- Housing of a changeover valve between a vacuum gripper and its blower. A poppet shuts either the vent in the cover or the way to the blower.
- Datum: the cover's face; the axis is horizontal, 50 above the deck.
- Poppet: 54 diameter, 19 thick. A 44 rubber seal on each face is pressed to 2.5. Stroke 46, force up to 483 N.
- Cover: four M6 screws at 80 x 80.
- Filter: stands on top, on a 98 flange with four M5 screws at 44 x 72; the gasket under it has a 34 bore.
- Blower hose: the same flange and gasket, at the far end.
- An idle valve with a G1 thread, 16 long, enters one side and must open on the blower's side of the poppet.
- Deck: four M8 screws from below, at 60 along the axis and 80 across.
- 60 a year.

Five faces carry something, so I start from 100 mm square 6061 bar, 130 long, and mill it from five sides. The square sits flat on the deck and puts the axis at 50 mm without feet.

The chamber's depth is a sum: poppet 19, two pressed seals 5, stroke 46, together 70 mm. Its floor is the blower's seat. The 34 mm bore goes on through it, and the 44 mm seal laps that by 5 mm all round.

The chamber is 70 mm across. Round the 54 mm poppet that leaves 1,560 mm², against 910 in the bore, so the poppet doesn't throttle the flow.

The filter's port comes in from above, 50 mm from the cover, where the poppet leaves it open while the vent is shut. The idle valve's port lies at 100 mm, beyond the seat, so the blower can breathe when the poppet cuts it off from the bars. All screw holes are blind and stay clear of the chamber, so none can leak.

The model, in build123d:

```python
"""Valve body. The filter opens into the chamber from above.

Drawn on end: the cover's face is z = 0, the axis runs along -z to the blower, and +y is up on the machine.
"""

from build123d import *

RIGHT, LEFT, BACK, FRONT, UP, DOWN = (1, 0, 0), (-1, 0, 0), (0, 1, 0), (0, -1, 0), (0, 0, 1), (0, 0, -1)
ON, UNDER = (Align.CENTER, Align.CENTER, Align.MIN), (Align.CENTER, Align.CENTER, Align.MAX)
PITCH = {4: 0.7, 5: 0.8, 6: 1, 8: 1.25, 10: 1.5, 12: 1.75, 16: 2}
CORE = {4: 3.3, 5: 4.2, 6: 5, 8: 6.8, 10: 8.5, 12: 10.2, 16: 14}
G1 = (33.25, 2.309)
ROUND_FLANGE_HOLES = (44, 72)
AIR_BORE = 34
VALVE_L = 130
VALVE_SIDE = 100
CHAMBER_D = 70
CHAMBER_L = 70
FILTER_PORT = 50
IDLE_PORT = 100
VALVE_FEET = (60, 80)
COVER_HOLES = 80


def place(at=(0, 0, 0), z=UP, x=None):
    """The place whose z and x point the given ways."""
    return Plane(origin=at, z_dir=z, x_dir=x or (BACK if abs(tuple(z)[0]) > 0.9 else RIGHT)).location


def grid(dx, dy, x=0, y=0, z=0):
    """The corners of a rectangle about (x, y); a side of 0 gives two points."""
    return [(x + a, y + b, z) for a in sorted({-dx / 2, dx / 2}) for b in sorted({-dy / 2, dy / 2})]


def bosses(points, way, d, length, mode=Mode.ADD):
    with Locations(*[place(p, way) for p in points]):
        Cylinder(d / 2, length, align=ON, mode=mode)


def holes(points, way, d, depth):
    bosses(points, way, d, depth, Mode.SUBTRACT)


def blind_threads(points, way, size, depth):
    """Tapped holes, drilled three pitches deeper than the thread."""
    holes(points, way, size, depth)
    holes(points, way, CORE[size], depth + 3 * PITCH[size])


O = [(0, 0, 0)]

half = VALVE_SIDE / 2
with BuildPart() as body:
    Box(VALVE_SIDE, VALVE_SIDE, VALVE_L, align=UNDER)
    holes(O, DOWN, CHAMBER_D, CHAMBER_L)
    holes(O, DOWN, AIR_BORE, VALVE_L)
    holes([(0, half, -FILTER_PORT)], FRONT, AIR_BORE, half)
    holes([(half, 0, -IDLE_PORT)], LEFT, 31, half)
    holes([(half, 0, -IDLE_PORT)], LEFT, G1[0], 20)  # G1 for the idle valve
    blind_threads(grid(COVER_HOLES, COVER_HOLES), DOWN, 6, 16)
    blind_threads(grid(*ROUND_FLANGE_HOLES, z=-VALVE_L), UP, 5, 12)
    blind_threads([(y, half, x) for x, y, _ in grid(*ROUND_FLANGE_HOLES, -FILTER_PORT)], FRONT, 5, 12)
    blind_threads([(y, -half, x) for x, y, _ in grid(*VALVE_FEET, -VALVE_L / 2)], BACK, 8, 16)

result = body.part
```
